A spraying drone lands on two tubular skids, and each of their four ends needs closing. The tube is 20 mm outside and 18 mm inside. A soft foam sleeve, 36 mm across, surrounds it and ends flush with it. The piece must keep mud and water out of the tube, stop the foam from creeping off the end, and take knocks against stones and the walls of a pick-up bed. It is pushed in by hand and must stay there through daily rinsing, sun and pesticide drift. The yearly need is 1,200.

Knocks, sun and water point to EPDM rubber, and a simple round shape can be pressed in a two-part mould.

The head is as wide as the foam, 36 mm, so it covers the sleeve's whole end and holds it back. It is 6 mm thick with a sloped rim, which slides off an obstacle more easily than a square edge.

The plug is 18.6 mm across, 0.6 mm more than the tube's bore, and grips by that squeeze alone. It reaches 15 mm in, and its last 2 mm taper to 16 mm so that it starts easily. A core hole of 11 to 12 mm leaves a wall of about 3.5 mm. The plug can then give inward as it is pushed home, and it uses less rubber. The hole ends 5 mm below the outer face, so the tube stays closed.

The part in build123d (millimetres):

```python
"""Skid cap."""

from build123d import *

LEG_D = 20
LEG_WALL = 1
FOAM_D = 36
SKID_CAP = [(0, 6), (FOAM_D / 2 - 4, 6), (FOAM_D / 2 - 1, 4.5), (FOAM_D / 2, 2), (FOAM_D / 2, 0), (LEG_D / 2 - LEG_WALL + 0.3, 0), (LEG_D / 2 - LEG_WALL + 0.3, -13),
            (8, -15), (6, -15), (5.5, 1), (0, 1)]
outline = SKID_CAP

with BuildPart() as p:
    with BuildSketch(Plane.XZ):
        Polygon(*outline, align=None)
    revolve(axis=Axis.Z)

result = p.part
```
